The pod of our camera aircraft is two thin plastic half shells that meet edge to edge at mid-height. Behind the rear bulkhead the seam needs a backing on each side, which also holds the tail bulkhead at its distance.

Measure aft from the rear bulkhead's rear face, and up from the seam. The tail bulkhead's front face is at 58.5 mm. Inside the shells, the half width at the seam is 25.3 mm at 0, 20.0 at 29.5 and 14.0 at 58.5. The walls lean in by 3 degrees right at the seam, above and below it, and curve in further from there: 4 mm from the seam they have come in by about 0.4 mm at 0 and 0.8 mm at 58.5. On the left, a button's hole comes down to 6 mm above the seam, at 48.5 mm.

A hard tail landing sends 100 N of shear through the pod here. We need 80 a year, for both sides.

The strip has to glue to both shells, so I let it lap each by 4 mm. That makes it 8 mm high and keeps it 2 mm below the button's hole. In a thin tube the shear at the seam is about 100 / (π x 14) = 2.3 N per mm, or 0.6 MPa over a 4 mm lap, which is easy for glue.

The outer face follows the shell's curve with 0.1 mm for glue. The inner face is upright, so the strip is about 1.2 mm thick at its edges and, at the seam, 1.7 mm at the front and 2.1 mm at the rear. It is 58.3 mm long, with 0.1 mm free at each bulkhead.

The upper half mirrors the lower one, so the same piece turned over fits the other side. A curved strip like this needs no tool if it is printed, in ASA, standing on its edge.

The part in build123d (millimetres):

```python
"""Tail seam strip, as it lies on the left. y runs aft, with the rear bulkhead's rear face at y = 105.5; z runs up from the seam."""

import math
from bisect import bisect
from functools import cache
from itertools import accumulate
from build123d import *

BOND = 0.1  # glue line
POD = [(-243, 1.5, 1.5, 1.5, 2), (-242, 5, 5.5, 5.5, 2), (-239, 9.5, 11, 11, 2.1), (-232, 15, 17.5, 17.5, 2.2), (-215, 23.5, 26, 27, 2.3),
       (-190, 30, 33, 34, 2.3), (-150, 34, 39, 39, 2.3), (-100, 35, 42, 40, 2.3), (-50, 34.5, 41.5, 37, 2.3), (0, 33, 38, 33, 2.3),
       (50, 31, 32, 28, 2.3), (100, 27, 26, 23, 2.3), (150, 18, 18.5, 16.5, 2.1), (182, 11.3, 11.3, 10.8, 2), (197, 9.5, 9.5, 9.5, 2), (207, 9, 9, 9, 2)]
POD_DRAFT = 3
WALL = 1
SEAM_STRIP = (1.2, 8)
PLATE = 1.5
REAR_FRAME_Y = 104
TAIL_FRAME_Y = 164
ROOT_X = 64
CUT = Mode.SUBTRACT
KEEP = Mode.INTERSECT


def tan(degrees):
    return math.tan(math.radians(degrees))


def faired(rows, shares):
    """Rows at these shares of the whole run, on curves that pass through the given ones and never overshoot them."""
    steps = [math.hypot(b[0] - a[0], b[1] - a[1]) for a, b in zip(rows, rows[1:])]
    rates = [[(v - u) / h for u, v in zip(a, b)] for a, b, h in zip(rows, rows[1:], steps)]
    slopes = [rates[0], *([2 * p * q / (p + q) if p * q > 0 else 0 for p, q in zip(a, b)] for a, b in zip(rates, rates[1:])), rates[-1]]
    run, out = [0, *accumulate(steps)], []
    for share in shares:
        k = min(bisect(run, share * run[-1]), len(steps)) - 1
        t, h = (share * run[-1] - run[k]) / steps[k], steps[k]
        out.append([(1 + 2 * t) * (1 - t) ** 2 * a + t * (1 - t) ** 2 * h * p + t * t * (3 - 2 * t) * b + t * t * (t - 1) * h * q
                    for a, b, p, q in zip(rows[k], rows[k + 1], slopes[k], slopes[k + 1])])
    return out


def arch(y, half, high, fullness, draft=0):
    """Half a section, from the seam over the top (or under the belly) to the seam."""
    lean, points = tan(draft) * abs(high), []
    for k in range(13):
        across, rise = math.cos(k * math.pi / 12), round(math.sin(k * math.pi / 12), 9)
        swell = (abs(across) ** fullness + rise ** fullness) ** (-1 / fullness)
        points.append(Vector((half - lean * rise * swell) * across * swell, y, high * rise * swell))
    ways = [Vector(-lean, 0, way * high) * (math.pi / 12) for way in (1, -1)]
    return Edge.make_spline(points, ways, parameters=list(range(13)), scale=False)


@cache
def pod_body(inset=0.0, side=0, skirt=0.0):
    """The pod, so far inside its skin. side: only the upper (1) or lower (-1) half; skirt: how far that runs past the seam."""
    rows, sections = faired(POD, [(k / 39) ** 1.4 for k in range(40)]), []
    for k, (y, *sizes, fullness) in enumerate(rows):
        before, after = rows[max(k - 1, 0)], rows[min(k + 1, len(rows) - 1)]
        slants = [math.atan2(after[i] - before[i], after[0] - before[0]) for i in (1, 2, 3)]
        half, top, bottom = (size - inset * math.cos(slant) for size, slant in zip(sizes, slants))
        y += inset * math.sin(sum(slants) / 3)
        edges = [arch(y, half, high, fullness, POD_DRAFT) for high in (top, -bottom) if high * side >= 0]
        if side:
            foot = [(way * (half + skirt * tan(POD_DRAFT)), y, -side * skirt) for way in (-1, 1)] if skirt else []
            corners = [(-half, y, 0), *foot, (half, y, 0)]
            edges += [Edge.make_line(a, b) for a, b in zip(corners, corners[1:])]
        sections.append(Wire(edges))
    return Solid.make_loft(sections)


def pod_section(plane, inset):
    """The pod's section on a plane, in that plane's coordinates."""
    return plane.to_local_coords((pod_body(inset) & Face.make_rect(900, 900, plane)).faces()[0])


front = REAR_FRAME_Y + PLATE + BOND
rear = TAIL_FRAME_Y - BOND
glue = BOND

thick, high = SEAM_STRIP
with BuildPart() as strip:
    with BuildSketch():
        with Locations((0, front)):
            Rectangle(ROOT_X, rear - front, align=Align.MIN)
        add(pod_section(Plane.XY.offset(-high / 2), WALL + glue + thick), mode=CUT)
    extrude(amount=-high / 2)
    add(pod_body(WALL + glue), mode=KEEP)
    mirror(about=Plane.XY)

result = strip.part
```
